- Closes a toy's gearbox from the left and carries its circuit board.
- Datum: output axis at mid-width; x ahead, y left, z up. It meets the right half at y = 2.2.
- Output journal: 7.2 across, y 18.4 to 20.4, loaded with up to 70 N. A 9.6 mm axle turns on the same line from y 20.6.
- Gears fill the space up to y 18.55.
- Two 2 mm gear pins come from the right half: (x, z) = (-13.2, 4.8), ending at y 20.9, and (-4.1, 14.8), ending at y 18.
- Motor: can 20.1 high, 15.1 thick, 25 long; front at x -26.6, shaft at y 2.2, z 4.8.
- Slider to the toy's nose: 3.6 thick about y 0, with a 4 mm spring above it. Both start in the gear bay; the slider runs out through the right half's snout, and the spring ends in it. The snout ends at x 20 and spans z 1.8 to 18.4; this half covers its open side.
- Four 2 mm screws come from the right half: (x, z) = (-22.6, -9.6), (-22.6, 24.4), (9.6, 24.4) and (-43, 18.2), ending at y 7.
- Board: underside at z 33, holes at (x, y) = (-17, 11) and (5, 11).
- Belly boss at (-13, 25), z -11, with a 2 mm locating peg at (-7.4, 25).
- Output torque up to 0.33 N m; 200,000 a year.

The gears end at 18.55, so the inner face goes to y = 18.6 and the 1.5 mm wall ends at 20.1. The output runs directly in a 7.4 mm hole in that wall: 70 / (7.2 × 1.5) = 6.5 MPa, low enough for greased ABS without a bush.

The long pin ends beyond the wall, so it gets a small boss outside, 4.4 across. That leaves 7 mm to the turning axle. The short pin ends inside, in a post that reaches in to y 13.65. Both holes are 2.05, so the half drops over pins that already stand.

It is injection moulded in ABS, drawn along y, with a slide for the board's posts. The motor bay is shallower than the gear bay and follows the can. One window in its end lets the terminals out, and a smaller one shows the can.

Two posts on the roof carry the board, with pilots for 2 mm screws. One foot and its peg hole set the case on the belly. Four more pilots take the screws from the other half. In front, a 1.5 mm plate out to x = 20 shuts in the slider and its spring.

The model, in FreeCAD:

```python
"""Left gear case."""

import math
import FreeCAD as App
import Part
from FreeCAD import Vector


def sin(degrees):
    return math.sin(math.radians(degrees))


def cos(degrees):
    return math.cos(math.radians(degrees))


DRAFT = 0.6
SHUT_OFF = 5  # the lean of windows in which the halves of a mould meet
PILOT = 1.6
CLEAR = 2.4
BOSS = 4.2
FOOT_T = 1.8
FIRST = (0.5, 10, 44)
LAST = (0.7, 9, 31)
PIN_A = (LAST[0] * (LAST[1] + LAST[2]) / 2 * cos(160), LAST[0] * (LAST[1] + LAST[2]) / 2 * sin(160))  # x, z
PIN_B = (PIN_A[0] + FIRST[0] * (FIRST[1] + FIRST[2]) / 2 * cos(48), PIN_A[1] + FIRST[0] * (FIRST[1] + FIRST[2]) / 2 * sin(48))
GEAR_PIN = 2
OUTPUT_Y = 13.8
HUB_D = 7.2
SPLIT_Y, CASE_LEFT, CASE_WALL = 2.2, 18.6, 1.5  # the split, and the inner face
CASE_BACK, CASE_FRONT, CASE_LOW, CASE_HIGH = -26.6, 13.6, -13.6, 28.4
CASE_FILLET, CASE_ROUND = CASE_WALL / 2, 2  # where floors and walls meet, inside and outside
MOTOR_BAY = (25.1, 20.3, 15.3)  # the can of a 130 motor, with play
MOTOR_WINDOW = (15.8, 3.3)  # for its terminals: high, and deep in each half
SNOUT_X, SNOUT_LOW, SNOUT_TOP = 20, 1.8, 18.4
CASE_SCREWS = [(-22.6, -9.6), (-22.6, 24.4), (9.6, 24.4), (-43, 18.2)]
CASE_FOOT = (-13, 25, -11)
CASE_PEG, CASE_PEG_OFF = 2, 5.6  # a peg of the belly beside the foot lines the output up with the pivots
BOARD_Z = 33
BOARD_SCREWS = [(-17, 11), (5, 11)]
DC_MOTOR_BOSS = 6.1  # boss round the shaft, diameter
UP = Vector(0, 0, 1)
DOWN = Vector(0, 0, -1)
LEFT = Vector(0, 1, 0)
AHEAD = Vector(1, 0, 0)


def post(at, d, length, way=UP, draft=DRAFT):
    """A round boss or hole, d across at its start, that narrows along its way."""
    if draft:
        return Part.makeCone(d / 2, d / 2 - length * math.tan(math.radians(draft)), length, Vector(*at), way)
    return Part.makeCylinder(d / 2, length, Vector(*at), way)


def rib(x0, x1, y0, y1, z0, z1, draft=DRAFT):
    """A slab that narrows to the left."""
    inset = (y1 - y0) * math.tan(math.radians(draft))
    return Part.makeWedge(x0, y0, z0, z0 + inset, x0 + inset, x1, y1, z1, z1 - inset, x1 - inset)


def outline(corners, y, radius, inset=0):
    """A wire round square corners (x, z), given counter-clockwise, rounded and then moved inwards by inset."""
    points = [Vector(x, y, z) for x, z in corners]
    arcs = []
    for i, p in enumerate(points):
        u = (p - points[i - 1]).normalize()
        v = (points[(i + 1) % len(points)] - p).normalize()
        r = radius - inset if u.x * v.z - u.z * v.x > 0 else radius + inset
        p = p + Vector(-u.z - v.z, 0, u.x + v.x) * inset
        centre = p - u * r + v * r
        arcs.append((p - u * r, centre + (u - v) * (r / math.sqrt(2)), p + v * r))
    edges = []
    for i, (start, middle, end) in enumerate(arcs):
        edges.append(Part.Arc(start, middle, end).toShape())
        edges.append(Part.LineSegment(end, arcs[(i + 1) % len(arcs)][0]).toShape())
    return Part.Wire(edges)


def drafted_block(corners, y, radius, floor=0):
    """A block from the split out to y, with draft; floor is the radius round its far face."""
    inset = (y - SPLIT_Y) * math.tan(math.radians(DRAFT))
    block = Part.makeLoft([outline(corners, SPLIT_Y, radius), outline(corners, y, radius, inset)], True, True)
    if floor:
        block = block.makeFillet(floor, [e for e in block.Edges if e.CenterOfMass.y > y - 0.001])
    return block


def case_tray(x0, x1, z0, z1, y, radius=3, floor=0):
    """A rounded block from the split out to y, with draft; floor is the radius round its far face."""
    return drafted_block([(x0, z0), (x1, z0), (x1, z1), (x0, z1)], y, radius, floor)


def motor_window():
    """For the motor's terminals, in the back wall."""
    (high, deep), back, axis = MOTOR_WINDOW, CASE_BACK - MOTOR_BAY[0], PIN_A[1]
    return rib(back - CASE_WALL - 0.3, back + 2, SPLIT_Y, SPLIT_Y + deep, axis - high / 2, axis + high / 2, SHUT_OFF)


def gear_bay():
    """The room for the gears, with a screw boss in three corners."""
    x0, x1 = CASE_BACK + CASE_WALL, CASE_FRONT - CASE_WALL
    z0, z1 = CASE_LOW + CASE_WALL, CASE_HIGH - CASE_WALL
    reach = BOSS / 2 + 0.2
    back, front = CASE_SCREWS[0][0] + reach, CASE_SCREWS[2][0] - reach
    low, high = CASE_SCREWS[0][1] + reach, CASE_SCREWS[1][1] - reach
    corners = [
        (x1, z0), (x1, high), (front, high), (front, z1), (back, z1),
        (back, high), (x0, high), (x0, low), (back, low), (back, z0),
    ]
    return drafted_block(corners, CASE_LEFT, 1.5, CASE_FILLET)


outside = CASE_LEFT + CASE_WALL
long, high, thick = MOTOR_BAY
motor_y, axis = SPLIT_Y + thick / 2, PIN_A[1]

case = case_tray(CASE_BACK, CASE_FRONT, CASE_LOW, CASE_HIGH, outside, floor=CASE_ROUND)
case = case.fuse(case_tray(CASE_BACK - long - CASE_WALL, CASE_BACK + 6, axis - high / 2 - CASE_WALL, axis + high / 2 + CASE_WALL, motor_y + CASE_WALL, 2.4, CASE_ROUND)).removeSplitter()
# here the motor bay is the lower one
joint = [
    e for e in case.Edges
    if abs(e.CenterOfMass.x - CASE_BACK) < 0.2
    and SPLIT_Y + 1 < e.CenterOfMass.y < motor_y + CASE_WALL + 0.1
    and abs(e.CenterOfMass.z - axis) < high / 2 + CASE_WALL + 0.1
]
case = case.makeFillet(CASE_FILLET, joint)
case = case.fuse(case_tray(CASE_FRONT - 4, SNOUT_X, SNOUT_LOW, SNOUT_TOP, SPLIT_Y + CASE_WALL, 1.5)).removeSplitter()
case = case.cut(gear_bay())
case = case.cut(case_tray(CASE_BACK - long, CASE_BACK, axis - high / 2, axis + high / 2, motor_y, 0.9, CASE_FILLET))
case = case.cut(post((CASE_BACK - 1, SPLIT_Y, axis), DC_MOTOR_BOSS + 0.1, 3, AHEAD, 0))
case = case.cut(motor_window())

for x, z in CASE_SCREWS:
    end = outside if x > CASE_BACK else motor_y + CASE_WALL
    if x < CASE_BACK:
        case = case.fuse(post((x, SPLIT_Y, z), BOSS + 0.8, end - SPLIT_Y, LEFT)).removeSplitter()
    case = case.cut(post((x, SPLIT_Y, z), PILOT, min(end - SPLIT_Y - CASE_WALL, 11), LEFT))

x, y, z = CASE_FOOT
case = case.fuse(rib(x - 3.2, x + CASE_PEG_OFF + 3.2, CASE_LEFT + 0.2, y + 3, z, z + FOOT_T, 0.5)).removeSplitter()
for hole_x, d in [(x, CLEAR), (x + CASE_PEG_OFF, CASE_PEG + 0.05)]:
    case = case.cut(post((hole_x, y, z - 1), d, 4, draft=0))
    case = case.cut(Part.makeBox(d, 4, 4, Vector(hole_x - d / 2, y, z - 1)))

case = case.fuse(post((PIN_A[0], outside, PIN_A[1]), BOSS + 0.2, 2.1, LEFT, 0)).removeSplitter()
case = case.cut(post((PIN_A[0], CASE_LEFT, PIN_A[1]), GEAR_PIN + 0.05, 2.5, LEFT, 0))
case = case.fuse(post((PIN_B[0], OUTPUT_Y - 0.15, PIN_B[1]), BOSS - 0.4, CASE_LEFT - OUTPUT_Y + 0.15, LEFT, -DRAFT)).removeSplitter()
case = case.cut(post((PIN_B[0], OUTPUT_Y - 0.15, PIN_B[1]), GEAR_PIN + 0.05, 5, LEFT, 0))
case = case.cut(post((0, CASE_LEFT - 1, 0), HUB_D + 0.2, 4, LEFT, 0))
case = case.cut(Part.makeBox(8, 4, 6, Vector(-42, 9, PIN_A[1] - 3)))  # window over the motor
for x, y in BOARD_SCREWS:
    case = case.fuse(post((x, y, CASE_HIGH - 1), BOSS + 0.4, BOARD_Z - CASE_HIGH + 1)).removeSplitter()
    case = case.cut(post((x, y, BOARD_Z), PILOT, 5.4, DOWN))

result = case
Part.show(result)
```
